A robot's welded sheet hull is open at the top, and this piece gives its removable deck a flat, stiff seat. The hull's walls end level, with outer faces at 160 mm either side of the centreline and at 228 mm ahead and 322 mm behind mid-length. The deck's M4 screws are at ±148 across, at -217, -140, -64, 102, 206 and 311 along (rearward positive), and at ±50 across at 311. A foam seal between the two pushes back with about 1.1 N per mm of length. A loaded tray, 268 wide and 400 long and centred on mid-length, must pass down through the opening. Outdoor use; we need 100 a year.

The tray sets the opening and the seal sets the stiffness. A frame 22 mm wide leaves 276 x 506 mm, 4 mm clear each side of the tray, and puts the screw line close to the middle of the seal's face.

I cut it in one piece from 6 mm 5052, the same alloy as a hull of welded sheet would use, so there are no corner joints to leak. The walls below carry the seal's push, even at the front, where the screws are 296 mm apart. If all of it acted at the inner edge, 22 mm out, the 6 mm plate would see only 4 MPa. The fourteen holes are 7.1 mm, for clinched M4 standoffs that can also stop the seal's squeeze. They are drilled after welding, so that they match the deck. The inner corners have 8 mm radii.

The model, in CadQuery:

```python
"""Deck rim."""

import cadquery as cq

HULL_X, HULL_Y = 160, 322  # half width, half length
PLATE = 6
STEP_Y = -228  # the hull steps up to the deck here
RIM_W = 22
DECK_SCREW_X, DECK_SCREW_YS, END_SCREW_X = 148, (-217, -140, -64, 102, 206, 311), 50
RIM_HOLES = [(s * DECK_SCREW_X, y) for s in (1, -1) for y in DECK_SCREW_YS] + [(s * END_SCREW_X, DECK_SCREW_YS[-1]) for s in (1, -1)]
STANDOFF_D = {3: 4.2, 4: 7.1}


def deck_rim(hole):
    length = HULL_Y - STEP_Y
    center = (0, STEP_Y + length / 2, 0)
    opening = (
        cq.Workplane("XY", origin=center)
        .rect(2 * (HULL_X - RIM_W), length - 2 * RIM_W)
        .extrude(PLATE)
        .edges("|Z")
        .fillet(8)
    )
    return (
        cq.Workplane("XY", origin=center)
        .rect(2 * HULL_X, length)
        .extrude(PLATE)
        .edges("|Z")
        .fillet(2)
        .cut(opening)
        .cut(cq.Workplane("XY").pushPoints(RIM_HOLES).circle(hole / 2).extrude(PLATE))
    )


result = deck_rim(STANDOFF_D[4])
```
